The water that a pool cleaner filters, at least 11 m³/h, passes through this filter frame, which holds 1 kg of wet dirt and is lifted out by its cover (mm; x rearward from mid-wheelbase, y from the centre plane, z from the tread). It drops through an opening x 34.4 to 130.6, y ±112.6 (±116.6 from x 78.3 to 86.7), with a ledge at z 185.5, past a 1.6 thick rib at each end, at x 82.5 up to z 148, and presses a foam gasket, free height z 98.3 and 5.8 thick, round an inlet 16 x 170 at x 54. The shut lid, 0.4 above the cover's grip, holds it down; the play of its latch and hinges lets it rise about 0.2 more there. The cover's lugs, 12 wide, reach y ±114.2 with their upper faces at z 206; a rubber inlet flap has four 4 mm plugs at x 41.6, y ±24 and ±72; 0.2 mm woven mesh will be cut to suit, for 30,000 baskets a year.

The frame should be mostly opening. I mould it in PP, which stands chlorine, with 2.2 mm walls that lean by 1°. Four windows of 40 x 66 mm in each long wall and two of 20 x 66 mm in each end give 264 cm², so 11 m³/h passes at only 0.12 m/s. The mesh is laid in the mould and held by the plastic round each window.

A 3 mm rim stops on the ledge and sets the floor at z 96.5, where the gasket is squeezed by 1.8 mm, about a third. The basket's weight can't do that, as PP floats; the shut lid holds it down by the cover's grip. The foam can lift it through the 0.4 mm of play there, and the lid by about 0.2 mm more, so I count on a squeeze of only 1.2 mm, about a fifth. The inlet's seat is raised to z 106.5, so that the flap closes above the floor.

Jaws on both ends straddle the ribs and guide the basket down. A tab at each end, 26 mm wide, has a window for the cover's lug, with 0.2 mm of room above it. The load therefore pulls straight on the tab and can't open it; fingers spread the tabs to free the cover.

The part in build123d (millimetres):

```python
"""Basket."""

import math
from build123d import *

DRAFT = 1  # degrees, on walls
FINE_DRAFT = 0.6  # default of posts(); the holes in this part are straight
SNAP_ROOM = 0.2  # a barb passes its catch by this much
THROAT_X = 54
THROAT_W = 16
THROAT_L = 170
PLUG_HOLE = 4
BASKET_X, BASKET_Y, BASKET_Z, BASKET_R = (35, 130), 112, (96.5, 188), 18
BASKET_WALL, BASKET_RIM, MESH_T, MESH_CORNER, INLET_H = 2.2, 3, 0.2, 2, 10
FLAP_PLUGS = (-72, -24, 24, 72)
FLAP_PLUG_X = 41.6
TAB_Y, TAB_W, TAB_T, TAB_Z = 112.5, 26, 2, 211  # latch tabs on the basket's ends; the cover's lugs pass through them, so that the load pulls straight
LUG_W = 12
LUG_Z = 206
LONG_WINDOWS, SHORT_WINDOWS, WINDOW_Z = (4, 40, 45), (2, 20, 28), (112, 178)  # count, width, pitch
GUIDE_T, GUIDE_Z, JAW_H = 1.6, 148, 4  # ribs of the chassis, which jaws on the basket's ends slide down
BASKET_MID = sum(BASKET_X) / 2
RIM_Z = BASKET_Z[1] - 2.5


def lean(height, draft=DRAFT):
    return abs(height) * math.tan(math.radians(draft))


def oblong(x0, x1, y0, y1, r=0, inset=0):
    with BuildSketch() as outline:
        with Locations(((x0 + x1) / 2, (y0 + y1) / 2)):
            if r:
                RectangleRounded(x1 - x0 - 2 * inset, y1 - y0 - 2 * inset, r - inset)
            else:
                Rectangle(x1 - x0 - 2 * inset, y1 - y0 - 2 * inset)
    return outline.sketch


def figure(points):
    return Face(Wire.make_polygon([Vector(*p) for p in points]))


def narrowed(points, inset):
    """The figure through those points, counter-clockwise, with every side moved inward."""
    loop = [Vector(*p) for p in points]
    normals = [Vector(a.Y - b.Y, b.X - a.X).normalized() for a, b in zip(loop, loop[1:] + loop[:1])]
    return figure([p + (m + n) * (inset / (1 + m.dot(n))) for p, m, n in zip(loop, normals[-1:] + normals, normals)])


def between(first, z0, second, z1, on=Plane.XY):
    """The ruled solid between two outlines."""
    wires = [(on.offset(z).location * outline).faces()[0].outer_wire() for outline, z in ((first, z0), (second, z1))]
    return Solid.make_loft(wires, ruled=True)


def slab(x0, x1, y0, y1, z0, z1, r=0, draft=DRAFT, on=Plane.XY, mode=Mode.ADD):
    """A drafted block that has its sizes at z0 and narrows toward z1."""
    add(between(oblong(x0, x1, y0, y1, r), z0, oblong(x0, x1, y0, y1, r, lean(z1 - z0, draft)), z1, on), mode=mode)


def posts(spots, z0, z1, d, draft=FINE_DRAFT, on=Plane.XY, mode=Mode.ADD):
    """Round posts, d across at z1 and thicker toward z0."""
    solids = []
    for spot in spots:
        root = Plane(on.from_local_coords((*spot, z0)), on.x_dir, on.z_dir * math.copysign(1, z1 - z0))
        solids.append(Solid.make_cone(d / 2 + lean(z1 - z0, draft), d / 2, abs(z1 - z0), root) if draft else Solid.make_cylinder(d / 2, abs(z1 - z0), root))
    add(solids, mode=mode)


def holes(spots, z0, z1, d, draft=0, lead=0, on=Plane.XY):
    """Cored holes that open at z0, with a lead-in there."""
    posts(spots, z0, z1, d, draft, on, Mode.SUBTRACT)
    if lead:
        posts(spots, z0, z0 + math.copysign(lead + 0.1, z1 - z0), d + 2 * lean(z1 - z0, draft) - 0.2, 45, on, Mode.SUBTRACT)


def across(profile, y0, y1):
    """A side outline in (x, z), drawn across the product."""
    return Solid.extrude(Plane.XZ.offset(-y0).location * (figure(profile) if isinstance(profile, list) else profile).faces()[0], (0, y1 - y0, 0))


def basket_plan(grow, z=BASKET_Z[1]):
    return oblong(*BASKET_X, -BASKET_Y, BASKET_Y, BASKET_R, lean(BASKET_Z[1] - z) - grow)


def basket_wall(turn):
    """The inner face of one leaning wall: x along it, y up it, z outward, zero at the middle of its windows."""
    z = sum(WINDOW_Z) / 2
    half = (BASKET_Y if turn % 180 else BASKET_X[1] - BASKET_MID) - BASKET_WALL - lean(BASKET_Z[1] - z)
    return Pos(BASKET_MID, 0, z) * Rot(0, 0, turn) * Pos(half, 0) * Rot(0, DRAFT, 0) * Plane.YZ.location


def windows(kind):
    count, width, pitch = kind
    return [(mid - width / 2, mid + width / 2) for mid in (pitch * (k - (count - 1) / 2) for k in range(count))]


def mesh_size(kind):
    return 2 * windows(kind)[-1][1] + 8, WINDOW_Z[1] - WINDOW_Z[0] + 8


def wall_mesh(kind):
    with BuildPart() as mesh:
        with BuildSketch():
            RectangleRounded(*mesh_size(kind), MESH_CORNER)
        extrude(amount=MESH_T)
    return mesh.part


BASKET_WALLS = [(0, LONG_WINDOWS), (180, LONG_WINDOWS), (90, SHORT_WINDOWS), (270, SHORT_WINDOWS)]
BASKET_ENDS = [Pos(BASKET_MID, 0) * Rot(0, 0, turn) for turn in (0, 180)]
INLET_TOP = BASKET_Z[0] + INLET_H


def tab_window():
    return across(oblong(-LUG_W / 2 - 0.5, LUG_W / 2 + 0.5, LUG_Z - 8, LUG_Z + SNAP_ROOM), TAB_Y - 0.2, TAB_Y + 15)


floor, top = BASKET_Z
half_h, half_w, half_l = (WINDOW_Z[1] - WINDOW_Z[0]) / 2, THROAT_W / 2, THROAT_L / 2
outline = [(GUIDE_T / 2 + x, z) for x, z in ((0.2, GUIDE_Z), (1.3, WINDOW_Z[0] + 3), (2.8, WINDOW_Z[0] + 3), (2.3, GUIDE_Z))]
jaw = between(narrowed(outline, 0), BASKET_Y - 2, narrowed(outline, lean(JAW_H + 2)), BASKET_Y + JAW_H, Plane.XZ)
with BuildPart() as basket:
    add(between(basket_plan(0, floor), floor, basket_plan(0), top))
    add(between(basket_plan(BASKET_RIM - 0.1), RIM_Z, basket_plan(BASKET_RIM), top))
    add(between(basket_plan(-BASKET_WALL, floor + BASKET_WALL), floor + BASKET_WALL, basket_plan(-BASKET_WALL), top), mode=Mode.SUBTRACT)
    for place in BASKET_ENDS:
        add([place * jaw, place * jaw.mirror(Plane.YZ)])
        add(place * between(oblong(-TAB_W / 2, TAB_W / 2, TAB_Y, TAB_Y + TAB_T), top, oblong(0.4 - TAB_W / 2, TAB_W / 2 - 0.4, TAB_Y + 0.25, TAB_Y + TAB_T - 0.25), TAB_Z))
        add(place * tab_window(), mode=Mode.SUBTRACT)
    slab(BASKET_X[0] + 2.6, THROAT_X + half_w + 2.6, -half_l - 2.6, half_l + 2.6, floor + 1, INLET_TOP, 3)  # raised seat of the inlet flap
    slab(THROAT_X - half_w, THROAT_X + half_w, -half_l, half_l, floor - 1, INLET_TOP + 1, 3, mode=Mode.SUBTRACT)
    slab(FLAP_PLUG_X - 2.9, FLAP_PLUG_X + 2.9, -half_l - 0.3, half_l + 0.3, floor - 1, INLET_TOP - BASKET_WALL, 1, mode=Mode.SUBTRACT)
    holes([(FLAP_PLUG_X, y) for y in FLAP_PLUGS], INLET_TOP, INLET_TOP - 3, PLUG_HOLE)
    for turn, kind in BASKET_WALLS:
        wall = basket_wall(turn)
        add([wall * between(oblong(a, b, -half_h, half_h, 3), -0.3, oblong(a, b, -half_h, half_h, 3, -0.15), BASKET_WALL + 1) for a, b in windows(kind)], mode=Mode.SUBTRACT)
        add(wall * wall_mesh(kind), mode=Mode.SUBTRACT)

result = basket.part
```
